An instrument's turning scale is read against a fixed vernier plate, and this part holds that plate. Heights are from the underside of the steel ring it is fixed to. The x axis points outward through the middle of the vernier.
- Steel ring: 216 mm outside, 35 mm high, with two M4 threads, both parallel to the x axis, at y = ±12 mm, 8 mm up. Behind the threads lies a vacuum body at 95 mm radius, which no screw may touch.
- Vernier plate: underside at 35 mm, 49 mm wide, reaching out to 130 mm radius. Four M2 screws at x = 124 mm, y = ±14.5 and ±20.5 mm.
- The plate must sit level with the ring's top and keep its zero when knocked by hand.
- 150 °C bake, in air.
- Quantity: 60 a year.

The plate needs a seat at the ring's full height, and the ring offers only its curved side. So the part is a solid block, 35 mm high and 49 mm wide, milled from 6061 and anodised.

Its inner face has the ring's 108 mm radius. That long curved contact, with two screws 24 mm apart, stops it from rocking. It can't stop the block from sliding round the ring, which would shift the zero; there only friction holds. Tightened to 2 N m, the screws press with about 2.5 kN each, and at a friction of 0.15 they hold 750 N, more than a knock by hand gives. Their 4.5 mm holes leave 0.25 mm of play each way, so the block is set to the zero and level with the ring's top before they are tightened. The outer face follows the plate's 130 mm edge.

The M4 screws sit in 8 mm counterbores whose floors are at x = 118 mm. A 20 mm screw then ends at x = 98 mm. It has about 9 mm of thread in the ring and stays clear of the vacuum body. The heads are sunk well below the outer face.

The top has four blind M2 threads, 5.5 mm deep. Seats are masked during anodising.

CAD program (FreeCAD, mm):

```python
"""Vernier block."""

import math

import FreeCAD as App
import Part
from FreeCAD import Vector

PITCH = {2: 0.4, 2.5: 0.45, 3: 0.5, 4: 0.7, 6: 1, 8: 1.25}
CORE = {2: 1.6, 2.5: 2.05, 3: 2.5, 4: 3.3, 6: 5, 8: 6.8}
CLEAR = {2: 2.4, 2.5: 2.9, 3: 3.4, 4: 4.5}
RING_Z = 17
SCALE_Z = 52
RING_D = 216
VERNIER_OUT = 130
VERNIER_W = 49
VERNIER_TAP = 5.5
VERNIER_SCREWS = [(124, y) for y in (-20.5, -14.5, 14.5, 20.5)]
BLOCK_YS, BLOCK_Z, BLOCK_SEAT = (-12, 12), 25, 118  # the block's two screws


def tapped(d, depth, top):
    """A blind thread; its core hole goes three pitches deeper."""
    down = Vector(0, 0, -1)
    thread = Part.makeCylinder(d / 2, depth, top, down)
    core = Part.makeCylinder(CORE[d] / 2, depth + 3 * PITCH[d], top, down)
    return thread.fuse(core)


def vernier_outline(inner):
    y = VERNIER_W / 2
    x_in = math.sqrt(inner**2 - y**2)
    x_out = math.sqrt(VERNIER_OUT**2 - y**2)
    a, b = Vector(x_in, -y, 0), Vector(x_out, -y, 0)
    c, d = Vector(x_out, y, 0), Vector(x_in, y, 0)
    edges = [
        Part.LineSegment(a, b).toShape(),
        Part.Arc(b, Vector(VERNIER_OUT, 0, 0), c).toShape(),
        Part.LineSegment(c, d).toShape(),
        Part.Arc(d, Vector(inner, 0, 0), a).toShape(),
    ]
    return Part.Face(Part.Wire(edges))


block = vernier_outline(RING_D / 2).extrude(Vector(0, 0, SCALE_Z - RING_Z))
for x, y in VERNIER_SCREWS:
    block = block.cut(tapped(2, VERNIER_TAP, Vector(x, y, SCALE_Z - RING_Z)))
for y in BLOCK_YS:
    z = BLOCK_Z - RING_Z
    out = Vector(1, 0, 0)
    block = block.cut(Part.makeCylinder(CLEAR[4] / 2, VERNIER_OUT, Vector(0, y, z), out))
    block = block.cut(Part.makeCylinder(4, VERNIER_OUT - BLOCK_SEAT, Vector(BLOCK_SEAT, y, z), out))

result = block
Part.show(result)
```
